An inductive switch on a robot's base must know when the arm stands in a certain sector, at least 35° wide. The part that it reads rides on the turning housing, on a flat pad 294 mm from the axis and 196 mm wide, with two M8 threads 160 mm apart, 10 mm above the pad's lower edge. The switch's 18 mm head is centred 42 mm below the line of the threads. The middle of the head passes 326 mm from the axis and its nearest edge 324 mm, and it detects steel up to 12 mm away. There is no load but vibration, in dust and spray. Two are fitted to each robot, 3,000 a year.

The switch needs steel close to it over a wide sector, but the pad is flat and the head's path is round. A plain bar 13 mm thick would lie 19 mm from the head at its middle, out of range. So the block is 25 mm thick over the middle 84 mm, and each side runs straight from there to 10 mm at the end. The steel then stays within about 7 mm of the head's centre. Sides stepped down to 11 to 13 mm would leave valleys beside the raised middle, where the steel lies about 13 mm from the head's centre, 1 mm beyond its range, and only the middle 21° of the 35° would be sure.

At 216 mm long it spans 39°. It is 58 mm high and hangs below the pad to reach the head.

C45 is magnetic and comes as bright flat bar. Milling gives the sloped outline, and counterbores cut through the slopes sink the M8 heads, so that only the block itself passes the switch. Blackening is enough for a part that bears no load.

One point needs a trial: the end corners clear the head by only 1.6 mm.

The part in CadQuery (millimetres):

```python
"""Cam block. x runs outward from the pad's face, y along the block and z up from its mid-height; the line of the threads is at z = 19."""

import cadquery as cq

CLEARANCE = 9
HEAD = 13  # ISO 4762: head

CAM_BLOCK = [(0, -108), (10, -108), (25, -42), (25, 42), (10, 108), (0, 108)]  # straight slopes keep the steel within the switch's range
CAM_HEIGHT = 58
CAM_SCREWS = [(-80, 19), (80, 19)]
level = 4
sunk = 15  # sunk from above the slope, so that the counterbores are open

cam = (
    cq.Workplane("XY")
    .workplane(offset=-CAM_HEIGHT / 2)
    .polyline(CAM_BLOCK)
    .close()
    .extrude(CAM_HEIGHT)
)
cam = cam.edges("|Z").edges("<Y or >Y").edges(">X").fillet(2)
cam = cam.edges("|Z").edges(">X").fillet(4)

cam = (
    cam.copyWorkplane(cq.Workplane("YZ", origin=(level + sunk, 0, 0)))
    .pushPoints(CAM_SCREWS)
    .cboreHole(CLEARANCE, HEAD + 2, sunk)
)

result = cam
```
